A robot arm picks up steel blanks with a round holding magnet. This part joins the magnet to the arm's tool face.

- Datum: the tool face, Ø63, and its centre.
- The face has a recess Ø31.5 H7, 6 mm deep; four M6 threads, 9 mm deep, on a Ø50 circle at 45°, 135°, 225° and 315°; and a Ø6 H7 pin hole, 7 mm deep, on the same circle at 0°.
- The magnet is Ø54 with a flat back. One central M5 screw stands 8 mm out of that back.
- The part must centre on the recess and fit in one angular position.
- Loads: a 10 kg payload, up to 400 N of straight pull when the magnet sticks to something fixed, and 20 N m of tilting.
- Magnet's back no more than 15 mm from the tool face.
- Indoor use; 100 a year.

The magnet reaches past the bolt circle, so whatever holds the adapter to the arm has to lie below its front face. That sets the thickness. M6 cap heads are 6 mm high; in a 9 mm disc, counterbores that leave a 2.6 mm floor sink them by 0.4 mm. M6 × 10 screws then reach 7.4 mm into the 9 mm threads.

The piece is round, so it is turned from 6061-T6 and then drilled and counterbored from the front. It is painted, with the fits masked.

A pilot of Ø31.4, 5 mm long, centres it in the recess and stays 1 mm off the bottom. A reamed Ø5.98 hole grips a 6 mm dowel that sets the angle. The M5 thread runs through the middle, where disc and pilot together are 14 mm thick, so the screw's 8 mm is fully engaged.

The rim follows the Ø63 face, which leaves about 1.2 mm of wall outside the Ø10.5 counterbores.

The part in CadQuery (millimetres):

```python
"""Tool adapter."""

import math
import cadquery as cq

LEAD = 0.5  # lead-in chamfers
SPIGOT_PLAY = 0.1  # on the diameter, between the pilot and the recess
GRIP = 0.02
CLEARANCE = {3: 3.4, 4: 4.5, 5: 5.5, 6: 6.6, 8: 8.5, 10: 11, 20: 22}


def polar(radius, degrees):
    return radius * math.cos(math.radians(degrees)), radius * math.sin(math.radians(degrees))


ISO_SPIGOT, ISO_RECESS, ISO_CIRCLE, ISO_SCREW, ISO_PIN = (63, 6.5), (31.5, 6), 50, 6, 6  # ISO 9409-1-50-4-M6
ISO_ANGLES = (45, 135, 225, 315)
ADAPTER, ADAPTER_FLOOR, ADAPTER_PILOT, COUNTERBORE = 9, 2.6, 5, 10.5
MAGNET_SCREW = 5


def adapter_profile():
    """Z = 0 bears on the ISO 9409-1-50-4-M6 face."""
    pilot, rim = (ISO_RECESS[0] - SPIGOT_PLAY) / 2, ISO_SPIGOT[0] / 2
    return [
        (0, -ADAPTER_PILOT),
        (pilot - LEAD, -ADAPTER_PILOT),
        (pilot, LEAD - ADAPTER_PILOT),
        (pilot, 0),
        (rim, 0),
        (rim, ADAPTER - LEAD),
        (rim - LEAD, ADAPTER),
        (0, ADAPTER),
    ]


result = (
    cq.Workplane("XZ")
    .polyline(adapter_profile())
    .close()
    .revolve(360, (0, 0, 0), (0, 1, 0))
    .copyWorkplane(cq.Workplane("XY", origin=(0, 0, ADAPTER)))
    .pushPoints([polar(ISO_CIRCLE / 2, a) for a in ISO_ANGLES])
    .cboreHole(CLEARANCE[ISO_SCREW], COUNTERBORE, ADAPTER - ADAPTER_FLOOR)
    .pushPoints([(ISO_CIRCLE / 2, 0)])
    .hole(ISO_PIN - GRIP)
    .pushPoints([(0, 0)])
    .hole(MAGNET_SCREW)
)
```
